**Squeezing roller for a peristaltic pump, three per rotor, 600 a year**

- It rolls over a soft tube and presses it shut against an arched track.
- Datum: the rotor's axis. The roller's own axis circles at 30 mm and the track's radius is 47.3 mm. The squeezed tube must be 5.3 mm thick between them.
- Largest tube: 19.3 mm outside, 3.3 mm wall.
- It turns on two sealed ball bearings, 8 × 16 × 5 mm, on a fixed pin. Between them the pin has a collar, 10 mm across and 20.8 mm long, which needs 0.1 mm of play at each end.
- The discs at both ends are 33 mm apart and turn with the pin.
- The tube pushes back with up to 400 N. The rotor makes 600 rpm, 8 hours a day, in both directions.
- It runs dry. A burst tube wets it with nutrient medium, and it is wiped with 70% ethanol.

Track, orbit and squeeze leave one diameter: 2 × (47.3 − 30 − 5.3) = 24 mm. At 600 rpm the roller then spins at 42 / 12 × 600 = 2,100 rpm for hours, hence ball bearings. I turn it from stainless 304 bar, which needs no coating that could wear off on the tube.

- **Length:** 31 mm. Pressed flat, the largest tube is about π × 16 / 2 + 3.3 = 28.4 mm wide, so it lies wholly on the roller. Each end clears its disc by 1 mm.
- **Bearing seats:** 5 mm deep at both ends and 0.01 mm tight, so the outer rings turn with the roller. Each bearing takes 200 N.
- **Middle bore:** 14 mm. It leaves a shoulder behind each bearing and 2 mm around the pin's collar.
- **Strength:** even with 400 N at one point in the middle, bending gives 400 × 26 / 4 / 1,200 mm³ = 2 MPa.
- **Ends:** chamfered by 0.5 mm, so no sharp edge meets the tube.

The part in build123d (millimetres):

```python
"""Roller. The origin is at one end, on the roller's own axis, 30 mm from the rotor's; z runs along the roller."""

from build123d import *

ROLLER_D = 24
ROLLER_L = 31
ROLLER_BEARING = (8, 16, 5)
CUT = Mode.SUBTRACT
ON_FLOOR = (Align.CENTER, Align.CENTER, Align.MIN)


def bore(d, start, end, places=((0, 0),), plane=Plane.XY):
    """Flat-bottomed or through holes along the plane's z, in the piece being built."""
    with Locations(*[plane.location * Pos(x, y, (start + end) / 2) for x, y in places]):
        Cylinder(d / 2, abs(end - start), mode=CUT)


_, seat, wide = ROLLER_BEARING
with BuildPart() as roller:
    Cylinder(ROLLER_D / 2, ROLLER_L, align=ON_FLOOR)
    bore(seat - 2, 0, ROLLER_L)
    bore(seat - 0.01, 0, wide)
    bore(seat - 0.01, ROLLER_L - wide, ROLLER_L)
    ends = roller.edges().group_by(Axis.Z)
    chamfer(ends[0] + ends[-1], 0.5)

result = roller.part
```
